Your part strikes the bell. It hangs free inside a cast phosphor bronze shell and must swing both front to back and side to side.

All heights are from the rim, which is also the table when the bell is set down. The clapper hangs on a closed eye of 6 mm stainless rod with a 12 mm opening. The eye stands in the side-to-side plane, and the centre of its lowest rod is at 192.4 mm. Near the rim the inner wall is 54 mm from the axis at front and back, and 99 mm at the two ends.

It should first strike at 10 to 15 degrees, 20 to 35 mm above the rim, and clear the table by 5 mm. Expect 200 N from a hand pulling along it. There will be no oil, and rain reaches it. The rod eye can be closed after fitting, so your part need not open. 300 a year.

Eye, stem and ball are one lost-wax casting in phosphor bronze, so nothing can work loose. The ball is no harder than the wall it hits.

The eye is a solid ring of 8 mm bar with a 12 mm opening. It stands square to the rod's eye, so the two roll on each other both ways.

The 35 mm ball has its centre 25 mm above the rim. It meets the front and back walls at 12 degrees, 29 mm up. At the ends it must swing 28 degrees and strikes at 46 mm, both outside the limits. A lower ball would cure the height but come too close to the table.

The ball is cut flat 13 mm below its centre, leaving nearly 12 mm to the table. The casting feeder stands on this flat, away from the striking faces. The stem tapers to 7.5 mm at the eye and carries 200 N at under 5 MPa, the eye at under 20 MPa.

The part in FreeCAD (millimetres):

```python
"""Clapper. The origin is the middle of the wire that it hangs on."""

import FreeCAD as App
import Part
from FreeCAD import Vector
from math import atan2, cos, hypot, radians, sin, sqrt

SEAT_Z = 230.5
THREAD = 6
ENGAGED = 9.5
HANGER_SHANK = 23
HANGER_R = 9
HANGER_NECK = 60
HANGER_TIP = SEAT_Z + ENGAGED
PIVOT_Z = HANGER_TIP - HANGER_SHANK - HANGER_R * (2 * sin(radians(HANGER_NECK)) + 1)
CLAPPER_D, CLAPPER_Z, CLAPPER_FLAT, STEM_D = 35, 25, 13, 8  # the feeder is cut off at the flat
CLAPPER_WIRE, CLAPPER_R = 8, 10  # its solid eye
EYE_PLAY = 0.4

root, ball = (THREAD + CLAPPER_WIRE) / 2 + EYE_PLAY - 2 * CLAPPER_R, CLAPPER_Z - PIVOT_Z
ball_r = CLAPPER_D / 2
stem_top, stem_bottom = CLAPPER_WIRE / 2 - 0.25, STEM_D / 2 + 1

# The fillet of radius STEM_D touches the tapered stem and the ball
taper = atan2(stem_bottom - stem_top, root - ball)
across = stem_bottom * cos(taper) + STEM_D
along = sqrt((ball_r + STEM_D) ** 2 - across**2)
fillet_x = across * cos(taper) - along * sin(taper)
fillet_z = across * sin(taper) + along * cos(taper)  # above the ball's centre
fillet_centre = Vector(fillet_x, 0, ball + fillet_z)
on_stem = Vector(fillet_x - STEM_D * cos(taper), 0, ball + fillet_z - STEM_D * sin(taper))
scale = ball_r / hypot(fillet_x, fillet_z)
on_ball = Vector(fillet_x * scale, 0, ball + fillet_z * scale)
to_middle = (on_stem - fillet_centre) + (on_ball - fillet_centre)
on_fillet = fillet_centre + to_middle * (STEM_D / to_middle.Length)

top_centre = Vector(0, 0, root)
top_edge = Vector(stem_top, 0, root)
flat_edge = Vector(sqrt(ball_r**2 - CLAPPER_FLAT**2), 0, ball - CLAPPER_FLAT)
flat_centre = Vector(0, 0, ball - CLAPPER_FLAT)

profile = Part.Wire([
    Part.LineSegment(top_centre, top_edge).toShape(),
    Part.LineSegment(top_edge, on_stem).toShape(),
    Part.Arc(on_stem, on_fillet, on_ball).toShape(),
    Part.Arc(on_ball, Vector(ball_r, 0, ball), flat_edge).toShape(),
    Part.LineSegment(flat_edge, flat_centre).toShape(),
    Part.LineSegment(flat_centre, top_centre).toShape(),
])
clapper = Part.Face(profile).revolve(Vector(0, 0, 0), Vector(0, 0, 1), 360)
eye = Part.makeTorus(CLAPPER_R, CLAPPER_WIRE / 2, Vector(0, 0, root + CLAPPER_R), Vector(1, 0, 0))

result = clapper.fuse(eye)
Part.show(result)
```
